Design the front strip of the plinth under a small jewelry chest that stands on polished furniture. Take the upper face of the chest's floor panel as height zero and the plane of the drawer faces as depth zero.

The floor panel is 3 mm thick and 225.4 mm wide; its front edge lies 7 mm behind the drawer faces and needs a ledge below it. The lowest drawer slides out over the strip, so nothing may rise above zero. At both ends the strip meets a side strip of the same section at 45 degrees, and the side strips' outer faces are 240 mm apart. The whole chest may stand up to 220 mm high, of which 182 mm is above zero. Loaded, it weighs about 21 N, and most of that comes forward when a drawer is open. 10,000 are needed a year, for heated rooms.

The strip is mahogany, cut from a moulding 12 mm wide and 18 mm high. One moulding can serve the whole plinth, so the mitres match without fitting.

A rebate 5 mm wide and 3 mm deep takes the floor panel flush and hides its edge. That leaves 7 mm of wood in front of the panel and 15 mm below it, and the chest's total height comes to 200 mm.

The mitre saw cuts both ends at 45 degrees, so the strip is 240 mm long outside and 216 mm inside, and no end grain shows. The upper front edge is rounded to 1.5 mm and the two lower edges to 0.5 mm, so that they don't splinter or mark the furniture. The router rounds the two front corners to 2 mm. The strip is lacquered.

The model, in FreeCAD:

```python
"""Plinth front."""

import FreeCAD as App
import Part
from FreeCAD import Vector

WIDTH = 240
STRIP_W, STRIP_H = 12, 18
SHOULDER_R, FOOT_R, CORNER_R = 1.5, 0.5, 2  # upper edge, lower edges, front corners
CASE_W = 226
BOTTOM_T = 3
LEDGE = STRIP_W - (WIDTH - CASE_W) / 2  # width of the rebate that takes the floor panel


def edges_at(shape, *midpoints):
    """The straight edges of the shape that have these midpoints."""
    return [
        e for e in shape.Edges
        if any(e.CenterOfMass.distanceToPoint(p) < 1e-4 for p in midpoints)
    ]


def strip_moulding(length):
    """The plinth's moulding, underside up, its outer face at y = 0."""
    body = Part.makeBox(length, STRIP_W, STRIP_H, Vector(0, -STRIP_W, 0))
    feet = edges_at(
        body,
        Vector(length / 2, -STRIP_W, STRIP_H),
        Vector(length / 2, 0, STRIP_H),
    )
    body = body.makeFillet(FOOT_R, feet)
    body = body.makeFillet(SHOULDER_R, edges_at(body, Vector(length / 2, 0, 0)))
    rebate = Part.makeBox(length, LEDGE, BOTTOM_T, Vector(0, -STRIP_W, 0))
    return body.cut(rebate)


length = WIDTH

plan = Part.makeBox(length, STRIP_W, STRIP_H, Vector(0, -STRIP_W, 0))
corners = edges_at(plan, Vector(0, 0, STRIP_H / 2), Vector(length, 0, STRIP_H / 2))
plan = plan.makeFillet(CORNER_R, corners)

mitres = Part.Face(
    Part.makePolygon(
        [
            Vector(STRIP_W, -STRIP_W, 0),
            Vector(length - STRIP_W, -STRIP_W, 0),
            Vector(length, 0, 0),
            Vector(0, 0, 0),
            Vector(STRIP_W, -STRIP_W, 0),
        ]
    )
).extrude(Vector(0, 0, STRIP_H))

strip = strip_moulding(length).common(plan).common(mitres).removeSplitter()

result = strip
Part.show(result)
```
